Design the front beam of a spraying drone's frame; 3,000 a year. Datum: its middle, x across, y aft, z up.

- Two side beams, 30 x 72 mm outside and 26 x 56 inside, start at y 44, centred on x ±220. Both side walls of each are drilled for M5 screws at y 53 and 71, z ±22.5. Each joint sees about 300 N m of twist.
- Two arm roots seat at x ±239, y 0, z 0. They point outward, swept 32° forward and 10° up, and are rolled 15° with their tops aft. Each has a 33.9 mm spigot, 3 long, and four M6 screws at ±18 x ±14.5. A rotor lifts 746 N, 910 mm out from the seat.
- Leg sockets bolt on below at x ±186, y −3, with M5 at ±18 x ±17.
- An electronics deck hangs below on M5 at x ±40 and ±120, y 20.
- On top: battery socket, M4 at x ±87, y 22; hood, M4 at x ±178, y −5.

Leads run into both arms and aft. It works outdoors, in chemical mist.

Each arm brings 746 N x 0.91 m = 680 N m into a seat that is square to nothing else. I forge the beam in 6061-T6 and mill the seats on an angle fixture, so there is no welded joint at the worst place.

The beam is 72 mm high like its neighbours. It is a channel, pocketed from the nose side down to a 3 mm web, with two 5 mm ribs. The lower flange is 9 mm and the upper 5 mm where they hold threads, and both thin to 3.5 mm between them. The ends stay solid behind the arm seats, where the M6 threads are 16 mm deep.

A tenon of 25.5 x 55.4 mm, 36 long, grows from each end into the side beam. It passes the twist on by its shape, and leaves 0.25 to 0.3 mm a side for tolerance and glue. A 28 mm bore behind each seat opens into the pocket for the arm's leads. Two 42 mm holes in the web let the others run aft.

The part in build123d (millimetres):

```python
"""Front crossbeam."""

from collections import namedtuple
from build123d import *

PITCH = {3: 0.5, 4: 0.7, 5: 0.8, 6: 1.0, 8: 1.25}  # ISO 261 coarse threads
LEAD_IN = 0.5
FORGE_STOCK = 2
BEAM_H = 72
TOP = BEAM_H / 2
BEAM_OUTER, BEAM_INNER, BEAM_WEB = -32, 44, 3
WEB_HOLE, WEB_HOLE_AT = 42, (168, 4)
POCKET_Z, POCKETS, POCKET_R = (-27, 31), ((-201, -72.5), (-67.5, 67.5), (72.5, 201)), 8.5
BEAM_FLANGE, THIN_BOTTOM, THIN_TOP, BEAM_PARTING = 3.5, ((-33, 33), (47, 67.5), (72.5, 113), (127, 161)), ((-67.5, 67.5), (93, 172)), 20  # the flanges are thin between their threads
PAD_X, SPIGOT_D, SPIGOT_H, CABLE_BORE = 239, 34, 3, 28
SIDE_X = 220
TENON, TENON_R, TENON_LEAD_IN, TENON_BORE = (25.5, 55.4, 36), 1.5, 1, 19  # 0.25 and 0.3 a side under the side beam's hollow, for its tolerance and the glue
TENON_SCREWS = [(y, z) for y in (9, 27) for z in (-22.5, 22.5)]
DECK_SCREWS = [(x, 20) for x in (-120, -40, 40, 120)]
COVER_SCREWS = [(-178, -5), (178, -5)]
Arm = namedtuple("Arm", "sweep rise roll twist length fold clip")
FRONT = Arm(32, 10, -15, 5, 830, 123, (69, 81))
ROOT_BOLTS = (18, 14.5)
LEG_AT = (186, -3)
LEG_SCREWS = [(x, y) for x in (-18, 18) for y in (-17, 17)]
SOCKET_SCREWS = [(-87, 22), (87, 22)]
UP, DOWN = Location(), Rot(180, 0, 0)
EAST = Rot(0, 90, 0)
NORTH = Rot(-90, 0, 0)
HANGING = (Align.CENTER, Align.CENTER, Align.MAX)
SIDES = (-1, 1)


def spots(points, z, way=UP, frame=UP):
    """Places at the points of a level, each with its z axis turned the given way."""
    return [frame * Pos(x, y, z) * way for x, y in points]


def both_sides(half):
    return [*half, *[(-x, y) for x, y in reversed(half)]]


def pad(arm, side):
    """An arm's seat on its crossbeam: x runs out along the arm."""
    return Pos(side * PAD_X, 0, 0) * Rot(0, 0, 90 - side * (90 + arm.sweep)) * Rot(0, -arm.rise, 0) * Rot(side * arm.roll, 0, 0)


def holes(places, d, depth):
    with Locations(*places):
        Cylinder(d / 2, depth, align=HANGING, mode=Mode.SUBTRACT)


def tapped(places, d, depth):
    """Blind threads, drilled three pitches deeper."""
    holes(places, d, depth)
    holes(places, d - PITCH[d], depth + 3 * PITCH[d])


def lead_in(places, d, size=LEAD_IN):
    with Locations(*places):
        Cone(d / 2, d / 2 + size, size, align=HANGING, mode=Mode.SUBTRACT)


def outline(points, r=0, plane=Plane.XY):
    """A polygon with its corners rounded to r."""
    face = Face(Wire.make_polygon([(x, y, 0) for x, y in points]))
    face = face if face.normal_at().Z > 0 else Face(Wire.make_polygon([(x, y, 0) for x, y in reversed(points)]))
    return plane * (face.fillet_2d(r, face.vertices()) if r else face)


def panel(x, y, r=0, plane=Plane.XY):
    return outline([(x[0], y[0]), (x[1], y[0]), (x[1], y[1]), (x[0], y[1])], r, plane)


def level(z):
    return Plane.XY.offset(z)


def across_y(y):
    """The plane at y, with x to the right and z up; it faces -y."""
    return Plane.XZ.offset(-y)


def root_bolts(x):
    return [Pos(x, a * ROOT_BOLTS[0], b * ROOT_BOLTS[1]) * EAST for a in SIDES for b in SIDES]


def web_holes():
    return [Pos(side * WEB_HOLE_AT[0], BEAM_INNER, WEB_HOLE_AT[1]) * NORTH for side in SIDES]


def crossbeam_plan(z):
    return outline(both_sides([(115, 0), (150, BEAM_OUTER), (254, BEAM_OUTER), (258, BEAM_PARTING), (256, BEAM_INNER + FORGE_STOCK)]), 12, level(z))


def tenon_places():
    return [Pos(side * SIDE_X, BEAM_INNER, 0) * NORTH for side in SIDES]


arm = FRONT

wide, high, long = TENON
with BuildPart() as beam:
    extrude(crossbeam_plan(-TOP), BEAM_H)
    split(bisect_by=across_y(BEAM_INNER))
    with BuildSketch(*tenon_places()):
        RectangleRounded(wide, high, TENON_R)
    extrude(amount=long)
    chamfer(beam.edges().group_by(Axis.Y)[-1], TENON_LEAD_IN)
    for seat in tenon_places():
        holes([seat * Pos(0, 0, long)], TENON_BORE, long + 30)
        holes([seat * Pos(wide / 2, z, y) * EAST for y, z in TENON_SCREWS], 5, wide)
    with BuildSketch(across_y(BEAM_INNER - BEAM_WEB)):
        add([panel(x, POCKET_Z, POCKET_R) for x in POCKETS])
        for spans, z in ((THIN_BOTTOM, (BEAM_FLANGE - TOP, 0)), (THIN_TOP, (0, TOP - BEAM_FLANGE))):
            add([panel(x, z, POCKET_R) for x in spans])
        mirror(about=Plane.YZ)
    extrude(amount=BEAM_INNER - BEAM_OUTER, mode=Mode.SUBTRACT)
    holes(web_holes(), WEB_HOLE, BEAM_WEB)
    for side in SIDES:
        seat = pad(arm, side)
        split(bisect_by=Plane(seat * EAST), keep=Keep.BOTTOM)
        holes([seat * EAST], SPIGOT_D, SPIGOT_H + 0.5)
        lead_in([seat * EAST], SPIGOT_D)
        holes([seat * EAST], CABLE_BORE, 56)
        tapped([seat * p for p in root_bolts(0)], 6, 16)
        for x, y in LEG_SCREWS:
            place = [Pos(side * (LEG_AT[0] + x), LEG_AT[1] + y, -TOP) * DOWN]
            holes(place, 5, TOP + POCKET_Z[0]) if x < 0 else tapped(place, 5, 9)
    holes(spots(DECK_SCREWS, -TOP, DOWN), 5, TOP + POCKET_Z[0])
    holes(spots(COVER_SCREWS, TOP), 4, TOP - POCKET_Z[1])
    if arm is FRONT:
        holes(spots(SOCKET_SCREWS, TOP), 4, TOP - POCKET_Z[1] + 1)

result = beam.part
```
